- One of a pair that anchors the fixed end of an electric lift actuator on a weeding robot.
- Datum: the axis of the actuator's pin, Ø6, which is horizontal.
- Actuator eye: 20 mm wide, between the two lugs, which stand 21 mm apart. It swings by less than 1°.
- Actuator's gear case: 44 mm wide, so it stands across both lugs. It starts 14 mm from the pin's axis, on the side away from the flange.
- Support: an upright steel flange, 5 mm thick and 44 mm high, its face 21 mm from the pin's axis. The pin is at mid-height.
- Load: the actuator pulls away from the flange with up to 1,000 N, shared by the pair.
- The pin is 30 mm long between its head and nut, and must span both lugs.
- Damp, with soil splashes.
- 200 a year.

Each lug takes 500 N straight out of the flange, so a small flat plate welded on edge is enough. It is laser cut from 4 mm S235 and zinc plated with the hitch. Two lugs and the 21 mm gap make 29 mm, which suits the 30 mm pin.

Pressure under the pin is 500/(6 × 4) = 21 MPa. Beside the 6.2 mm hole, 17.9 × 4 mm of steel remains, at 7 MPa. Strength therefore doesn't set the outline; room for the weld and a rounded end do.

The plate is 24 mm high at the pin and widens to 28 mm at the foot, where the weld is. That leaves 8 mm of flange above and below for the bead. The free end reaches 11 mm past the pin's axis, which leaves 3 mm to the gear case. The free corners have a 10 mm radius and leave nothing to catch the swinging actuator. Both lugs are the same, so they cannot be swapped.

The part in CadQuery (millimetres):

```python
"""Actuator lug, drawn lying flat. The origin is on its pin's axis, which is z; x leads to the flange, and y is up once fitted."""

import math
import cadquery as cq

LIFT = 25
SPRING_POST_T = 5
POST_NOSE = 206
CRANK_R = 115.5
CRANK_T = 4
CRANK_LOW = (-CRANK_R * math.sin(math.radians(LIFT / 2)), CRANK_R * math.cos(math.radians(LIFT / 2)))
ACTUATOR_IN = 155
STROKE = 50
PIN_D = 6
ACTUATOR_EYE = (CRANK_LOW[0] + ACTUATOR_IN + STROKE, CRANK_LOW[1])
LUG_R = 11

foot = POST_NOSE - SPRING_POST_T - ACTUATOR_EYE[0]
lug = (
    cq.Workplane("XY")
    .polyline([(-LUG_R, -LUG_R), (foot, -LUG_R - 3), (foot, LUG_R + 3), (-LUG_R, LUG_R)])
    .close()
    .extrude(CRANK_T)
    .edges("|Z and <X")
    .fillet(LUG_R - 1)
    .faces(">Z")
    .workplane(origin=(0, 0, 0))
    .hole(PIN_D + 0.2)
)

result = lug
```
